- Frees a rod lock: air pushes this piston inward, and it must press two spread toes together. When the air is vented, the toes must push it back.
- Datum: the rod's axis; distances outward along the piston's bore.
- Bore 32, ending at a wall at 42.5 with the air port in its middle.
- Toes: hardened, 3 mm radius, centres 27 out. They stand 5.2 either side of the bore's axis when free and 8.9 under full load. A spring pushes each outward with 39 N.
- Lip seal 32x24x3.6.
- Air 4 to 10 bar. A bolt with a flat 3.8 tip can push instead, with up to 260 N.
- The piston may turn in its bore.
- Volume: 6,000 a year.

Because the piston can turn, I close the toes with a hollow cone, which works at any angle and needs no key. It is 35° a side. Each toe gets 1 / (2 tan 35°) = 0.71 of the air's force, before friction, and the slope is still blunt enough for the toes to drive the piston back.

Moving the toes by 3.7 takes at most 3.7 / tan 35° = 5.3 of travel. The body is 15 long and stands 18.5 out when the toes are free, so 9 remain to the end wall. The spare is for wear.

The outside is 31.92, with a 24 mm groove for the seal near the port end. The cone is 12.5 deep and leaves a 2.5 floor under the bolt's tip.

Toes and bolt rub and press on it, so it is turned in 16MnCr5, case hardened, and ground on rim and cone.

The part in OpenSCAD (millimetres):

```openscad
// Release piston. z runs outward from the cone's mouth, which stands 18.5 from the rod's axis when the toes are free.

$fn = 96;
eps = 0.01;

SQUARE = 65;
HALF = SQUARE / 2;
EDGE = 0.3;
// degrees open: held by the bolt, under full load
FREE = 0.2;
GRIP = 4;
LAND_Z = 3.75;
HEEL_Y = 29;
TOE_Y = -30;
TOE_Z = 5;
TOE_R = 3;
PIVOT_Z = LAND_Z + HEEL_Y * tan(GRIP / 2);
CAP_H = 15;
CAP_BORE = 32;
CAP_WALL = 5;
RELEASE_D = CAP_BORE - 0.08;
RELEASE_L = 15;
CONE_L = 12.5;
CONE_ANGLE = 35;  // degrees a side
RELEASE_TRAVEL = 9;
RELEASE_GROOVE = [24, RELEASE_L - 5.5, RELEASE_L - 1.5];  // diameter, start, end
MOUTH_OUT = HALF + CAP_H - CAP_WALL - RELEASE_TRAVEL - RELEASE_L;

// A point [y, z] of a shoe, the lever that ends in a toe, turned about its heel by a degrees.
// Here y is 0 on the rod's axis and negative outward, and z is the distance sideways from the bore's axis.
function opened(p, a) =
    let (y = p[0] - HEEL_Y, z = p[1] - PIVOT_Z)
    [HEEL_Y + y * cos(a) + z * sin(a), PIVOT_Z - y * sin(a) + z * cos(a)];

// The release cone's diameter at z from its mouth; it touches the toes of the freed shoes.
function cone_d(z) =
    let (toe = opened([TOE_Y + TOE_R, TOE_Z], FREE))
    2 * (toe[1] + TOE_R / cos(CONE_ANGLE) - (toe[0] + MOUTH_OUT + z) * tan(CONE_ANGLE));

// A cylinder with both ends chamfered.
module chamfered_cylinder(d, h, bevel) {
    rotate_extrude()
        polygon([
            [0, 0],
            [d / 2 - bevel, 0],
            [d / 2, bevel],
            [d / 2, h - bevel],
            [d / 2 - bevel, h],
            [0, h]
        ]);
}

// A groove or plain ring between two diameters.
module band(d, start, end, other_d) {
    rotate_extrude()
        translate([d / 2, start])
            square([(other_d - d) / 2, end - start]);
}

module piston() {
    difference() {
        chamfered_cylinder(RELEASE_D, RELEASE_L, EDGE);
        band(RELEASE_GROOVE[0], RELEASE_GROOVE[1], RELEASE_GROOVE[2], CAP_BORE);
        translate([0, 0, -eps])
            cylinder(h = CONE_L + eps, d1 = cone_d(-eps), d2 = cone_d(CONE_L));
    }
}

piston();
```
